This is the moving part of a fine butane valve, turned by hand. Measure along its axis from the floor of the valve's chamber, positive towards the knob.

The chamber's bore is 7 mm up to 9 mm; gas enters between 1 and 4 mm. Below the floor sits a soft plastic seat, its face at -0.75 mm, with a 2 mm reamed bore that grips slightly from -1.15 mm down. The floor round the seat is metal from 4 mm diameter outward. A bonnet with an M5 × 0.5 thread reaches from 12.5 to 24.5 mm. The knob's 4 mm bore begins at 45.5 mm, with a set screw at 51 mm.

Shut must mean tight, and a heavy hand (1 N·m) mustn't crush any seal. The flame needs about 0.0007 mm² of opening at its smallest and 0.0015 mm² at its largest, at settings at least 60° apart. Gas is at 2 bar. O-rings of 1.5 × 1 and 4.5 × 1.5 mm are in stock.

Metering and shutting are separate jobs here. The point is a plain 2 mm cylinder that the seat grips, with one 60° notch that deepens towards the tip at 8°. The notch reaches the seat's edge after 216° of turn. At 400° it is 0.036 mm deep there (0.0007 mm²), and at 480° 0.052 mm (0.0015 mm²).

Behind the point, a 1.6 mm neck holds the small O-ring, which closes on the seat's face, squeezed by 0.25 mm. A 5 mm shoulder then lands on the metal floor, so force can't crush the ring.

A 6.9 mm piston carries the larger O-ring, squeezed 20 %. It meets the bonnet after 2 mm, or four turns.

The 4 mm shank has a 0.5 mm flat for the set screw. Counted as 3.5 mm round, it sees about 120 MPa at 1 N·m, which 303 stainless steel bears. The needle is turned and notched; grinding the point last removes the notch's burr.

The model, in CadQuery:

```python
"""Needle, drawn shut, with z toward the knob. The chamber's floor is at z = -2.5 (CHAMBER_END), so heights above the floor are z + 2.5."""

from math import radians, tan
import cadquery as cq

BODY_TOP = 21
CHAMBER_END = -2.5
SEAT_L = 4.25
SEAT_END = -7.5
SEAT_BORE = 2
SEAT_LEAD = 0.4
BONNET_THREAD = 11
NEEDLE_D = 5
NEEDLE_PITCH = 0.5
KNOB_AT = 43
TIP_L, TIP_TIGHT, TIP_LEAD, LEAD_ANGLE, NOTCH_ANGLE, NOTCH_SLOPE = 1.4, 0.3, 0.2, 30, 60, 8
SHUT_CORD = 1
SHUT_NECK = 1.6
STOP_D, PISTON_D, PISTON_L, NEEDLE_TURNS = 5, 6.9, 6.5, 4
SHANK_D, KNOB_FLAT, KNOB_FLAT_L = 4, 0.5, 10
GROOVE_D, GROOVE_W, GROOVE_LAND, NECK_D, KNOB_BORE = 4.6, 2, 1, 4.2, 12
SEAT_Z = SEAT_END + SEAT_L - SEAT_LEAD  # the metering edge
TIP_Z = SEAT_Z - TIP_L
NOTCH_Z, SHUT_Z = SEAT_Z - TIP_TIGHT, CHAMBER_END - SHUT_CORD  # where the notch runs out, and where the ring's neck begins
NEEDLE_POINT = [(SEAT_BORE / 2 - TIP_LEAD * tan(radians(LEAD_ANGLE)), TIP_Z), (SEAT_BORE / 2, TIP_Z + TIP_LEAD), (SEAT_BORE / 2, SHUT_Z)]
PISTON_TOP = BODY_TOP - BONNET_THREAD - NEEDLE_TURNS * NEEDLE_PITCH

piston, end = PISTON_TOP - PISTON_L, KNOB_AT + KNOB_BORE
needle = (
    cq.Workplane("XZ")
    .polyline([
        (0, TIP_Z), *NEEDLE_POINT,
        (SHUT_NECK / 2, SHUT_Z), (SHUT_NECK / 2, CHAMBER_END),
        (STOP_D / 2, CHAMBER_END), (STOP_D / 2, piston),
        (PISTON_D / 2, piston), (PISTON_D / 2, PISTON_TOP),
        (NEEDLE_D / 2, PISTON_TOP), (NEEDLE_D / 2, KNOB_AT - 0.5),
        (SHANK_D / 2, KNOB_AT), (SHANK_D / 2, end), (0, end),
    ])
    .close()
    .revolve(360, (0, 0, 0), (0, 1, 0))
)

for z, d in ((piston + GROOVE_LAND, GROOVE_D), (PISTON_TOP, NECK_D)):
    groove = (
        cq.Workplane("XY", origin=(0, 0, z))
        .circle((PISTON_D + 1) / 2)
        .circle(d / 2)
        .extrude(GROOVE_W)
    )
    needle = needle.cut(groove)

# flat for the knob's set screw
flat = (
    cq.Workplane("XY", origin=(0, SHANK_D / 2, end - KNOB_FLAT_L))
    .box(SHANK_D, 2 * KNOB_FLAT, KNOB_FLAT_L, centered=(True, True, False))
)
needle = needle.cut(flat)

# metering notch
notch = (
    cq.Workplane("XY", origin=(0, SEAT_BORE / 2, NOTCH_Z))
    .transformed(rotate=(-NOTCH_SLOPE, 0, 0))
    .moveTo(0, 0)
    .polarLineTo(SEAT_BORE / 4, 90 - NOTCH_ANGLE / 2)
    .polarLineTo(SEAT_BORE / 4, 90 + NOTCH_ANGLE / 2)
    .close()
    .extrude(TIP_L, both=True)
)
needle = needle.cut(notch)

result = needle
```
